This reusable nut closes a soft metal ferrule onto a fused silica column, then comes off and leaves the ferrule behind. 10,000 are needed a year.

Positions run back from the ferrule's tip at first contact:

- Ferrule: 1.2 mm tip at 0, 30 degree included cone widening to 2.5 mm across, then a 2.9 mm rim from 2.5 to 4 mm.
- Male nut: 3 mm plain nose from 4 to 6 mm, No. 10-32 UNF thread from 6 to 8.8 mm, head at 10 mm. The head must never touch.
- Another male end, without a nose, may push directly on the ferrule's back.
- Stroke: 0.23 mm forward, with 0.07 mm spare. Thrust: 600 N, cold.
- Only the tip may be squeezed, within 0.05 mm of the thread's axis.
- Column: up to 0.7 mm outside, passing right through and bending at the exit.
- Wrench: 1/4 inch, flats 6.22 to 6.35 mm.
- Service to 350 °C; alcohol and acetone cleaning.
- Identifiable by touch.

The closing surface sets the rest. A 60 degree seat meets the 30 degree ferrule at its tip and is too blunt to lock. It narrows from 1.6 mm to a 0.75 mm throat, leaving 0.39 mm of travel for the 0.23 mm stroke.

After the stroke, 600 N bears on about 0.93 mm² of projected area, or 645 MPa without friction. I therefore choose strain-hardened 316 stainless steel with at least 690 MPa yield.

The nut is turned from 6.35 mm hexagon bar, so the flats need no cutting. Thread and seat are cut in one clamping to keep them in line. Full thread reaches 5.3 mm from the mouth, just past the ferrule's back at 5.20 mm, so a male end without a nose can follow it. The 4.05 mm core continues to 7.4 mm for the tap's lead.

A 90 degree funnel guides the column in, and a 2 mm flare gives it a blunter edge to bend over at the exit. Two rows of corner notches identify the nut by touch.

CAD program (build123d, mm):

```python
"""Swaging nut. It stands on its exit face at Z = 0, mouth up; the bore's depths count from the mouth.

The ferrule's tip first touches the seat at Z = 1.63, and the brief's positions run up from there.
"""

from math import radians, sin, tan
from build123d import *

FLATS = 6.35  # 1/4 inch hexagon bar, h11: never over this size
CORNER_R = 0.2  # as the bar is drawn
CLEAR_D = 8  # just outside the corners
LENGTH = 10.6
COLLAR_D = 6.2
MOUTH_COLLAR = 1.7
EXIT_COLLAR = 1.4
HEX_CHAMFER = 30  # degrees from the end face
SHOULDER_R = 0.2
MOUTH_BREAK = 0.1
EXIT_BREAK = 0.25
NOTCH_ROOT_D = 6.7
NOTCH_ROOT_R = 0.1
NOTCH_ANGLE = 60
NOTCH_SPACING = 3
SINK_D = 5.5
SINK_ANGLE = 120
THREAD_D = 4.83  # No. 10-32 UNF-2B, right hand, takes the inner nut or a mass spectrometer's interface
THREAD_DEPTH = 5.3  # full thread, past the back of the swaged ferrule
CORE_D = 4.05  # class 2B allows 3.96 to 4.17
CORE_DEPTH = 7.4  # room for the tap's lead and its chips
FUNNEL_ANGLE = 90  # leads the column's end to the seat
SEAT_D = 1.6  # where the funnel meets the seat
SEAT_ANGLE = 60  # blunter than the 30 degree ferrule, so that it closes only the tip; a stock tool's angle
THROAT_D = 0.75  # passes columns to 0.7 outside
FLARE_D = 2  # lets the column bend at the exit
FLARE_ANGLE = 90


def cone_height(d, angle):
    """From the point of a cone with this included angle to where it is d across."""
    return d / 2 / tan(radians(angle / 2))


HEX_TOP = LENGTH - MOUTH_COLLAR
HEX_MIDDLE = (EXIT_COLLAR + HEX_TOP) / 2
CHAMFER_RISE = (CLEAR_D - COLLAR_D) / 2 * tan(radians(HEX_CHAMFER))
NOTCH_HEIGHTS = (HEX_MIDDLE + NOTCH_SPACING / 2, HEX_MIDDLE - NOTCH_SPACING / 2)
NOTCH_APEX_D = NOTCH_ROOT_D - 2 * NOTCH_ROOT_R * (1 / sin(radians(NOTCH_ANGLE / 2)) - 1)
NOTCH_FLANK = (CLEAR_D - NOTCH_APEX_D) / 2 * tan(radians(NOTCH_ANGLE / 2))
FUNNEL_TIP = CORE_DEPTH + cone_height(CORE_D, FUNNEL_ANGLE)
SEAT_TIP = FUNNEL_TIP - cone_height(SEAT_D, FUNNEL_ANGLE) + cone_height(SEAT_D, SEAT_ANGLE)

collar_r, clear_r = COLLAR_D / 2, CLEAR_D / 2
with BuildPart() as nut:
    # Hexagon bar
    with BuildSketch() as bar:
        RegularPolygon(FLATS / 2, 6, major_radius=False)
        fillet(bar.vertices(), CORNER_R)
    extrude(amount=LENGTH)

    # Collars, and the chamfers at the hexagon's ends
    with BuildSketch(Plane.XZ) as outline:
        Polygon((0, 0), (collar_r, 0), (collar_r, EXIT_COLLAR), (clear_r, EXIT_COLLAR + CHAMFER_RISE),
                (clear_r, HEX_TOP - CHAMFER_RISE), (collar_r, HEX_TOP), (collar_r, LENGTH), (0, LENGTH), align=None)
        fillet(outline.vertices().group_by(Axis.X)[1].sort_by(Axis.Y)[1:3], SHOULDER_R)
    revolve(axis=Axis.Z, mode=Mode.INTERSECT)
    chamfer(nut.edges().sort_by(Axis.Z)[0], EXIT_BREAK)
    chamfer(nut.edges().sort_by(Axis.Z)[-1], MOUTH_BREAK)

    # Two rows of notches through the corners
    with BuildSketch(Plane.XZ) as notches:
        with Locations([(0, z) for z in NOTCH_HEIGHTS]):
            Polygon((NOTCH_APEX_D / 2, 0), (clear_r, -NOTCH_FLANK), (clear_r, NOTCH_FLANK), align=None)
        fillet(notches.vertices().group_by(Axis.X)[0], NOTCH_ROOT_R)
    revolve(axis=Axis.Z, mode=Mode.SUBTRACT)

    # Countersunk thread and core hole
    with Locations((0, 0, LENGTH)):
        CounterSinkHole(THREAD_D / 2, SINK_D / 2, THREAD_DEPTH, SINK_ANGLE)
        Hole(CORE_D / 2, CORE_DEPTH)

    # Funnel and ferrule seat
    for d, angle, tip in ((CORE_D, FUNNEL_ANGLE, FUNNEL_TIP), (SEAT_D, SEAT_ANGLE, SEAT_TIP)):
        with Locations((0, 0, LENGTH - tip)):
            Cone(0, d / 2, cone_height(d, angle), align=(Align.CENTER, Align.CENTER, Align.MIN), mode=Mode.SUBTRACT)

    # Throat, flared at the exit
    with Locations(-Plane.XY):
        CounterSinkHole(THROAT_D / 2, FLARE_D / 2, LENGTH, FLARE_ANGLE)

result = nut.part
```
